Four captive nuts clamp a server cooler onto M5 x 0.8 studs, which makes 80,000 a year, each holding 500 N for years at up to 80 °C in a V-0 material. The nut bears on an aluminium seat with a 5.8 mm hole, through which the stud's tip first stands 7.3 mm high; it must centre itself on the stud, and a T30 driver turns it from above with 0.9 N m. Around it is a cage 11 mm wide with a 9.2 mm lip starting 7.6 mm above the seat, under which it must stay while rising at least 4.8 mm, and the lip has a side opening 7.4 mm wide through which a worn nut is tilted and snapped out by hand, over a sill that stands 1.6 mm above the seat.

Moulding gives the thread, the T30 socket and the flange in one shot, where a turned metal nut would need its socket cut separately. PPS-GF40 is chosen for stiffness under lasting load when warm.

The 10 mm flange can't pass the 9.2 mm lip, and the 8.4 mm barrel has 0.4 mm of play in it. The flange is 1.8 mm high, so the nut can rise 5.8 mm. A cone and a plain bore, 5.2 mm wide and ending 2.5 mm up, stand the nut upright before the thread starts. The stud therefore lifts it 7.3 − 2.5 = 4.8 mm, which is six turns.

With those six turns engaged, the thread shears at 500/(π × 5 × 4.8) = 6.6 MPa, and the flange presses on its seat with 500/36 = 14 MPa. Creep still has to be tested. The threaded length is 9 mm, so the stud can be drawn in further. The socket is 4.5 mm deep, and its wall sees about 12 MPa at 0.9 N m.

CAD program (CadQuery, mm):

```python
"""Nut."""

from math import radians, tan
import cadquery as cq

NUT_D, NUT_H, NUT_DRAFT = 8.4, 16, 0.75
NUT_FLANGE_D, NUT_FLANGE_H, NUT_LEAD = 10, 1.8, 0.4
THREAD_D = 5
PILOT_D, PILOT_L, PILOT_LEAD = 5.2, 2.5, 0.5  # cone and plain bore stand the nut upright on the stud before the thread starts
TORX_OUT, TORX_IN, TORX_FLUTE, TORX_LOBE, TORX_DEPTH = 5.6, 4.05, 1.1, 0.4, 4.5  # ISO 10664 size 30

flange, barrel, pilot, floor = NUT_FLANGE_D / 2, NUT_D / 2, PILOT_D / 2, NUT_H - TORX_DEPTH
slope = tan(radians(NUT_DRAFT))

nut = (
    cq.Workplane("XZ")  # the flange's chamfer leads a worn nut over the cage's sill
    .polyline([
        (pilot + PILOT_LEAD, 0), (flange - NUT_LEAD, 0), (flange, NUT_LEAD), (flange - slope * NUT_FLANGE_H, NUT_FLANGE_H),
        (barrel, NUT_FLANGE_H), (barrel - slope * (NUT_H - NUT_FLANGE_H), NUT_H), (0, NUT_H), (0, floor), (THREAD_D / 2, floor),
        (THREAD_D / 2, PILOT_L), (pilot, PILOT_L - PILOT_LEAD / 2), (pilot, PILOT_LEAD),
    ])
    .close()
    .revolve(360, (0, 0, 0), (0, 1, 0))
)

socket = (
    cq.Sketch()
    .circle(TORX_OUT / 2)
    .parray(TORX_IN / 2 + TORX_FLUTE, 0, 360, 6)
    .circle(TORX_FLUTE, mode="s")
    .reset()
    .vertices()
    .fillet(TORX_LOBE)
    .reset()
)

result = nut.cut(cq.Workplane("XY", origin=(0, 0, NUT_H)).placeSketch(socket).extrude(-TORX_DEPTH))
```
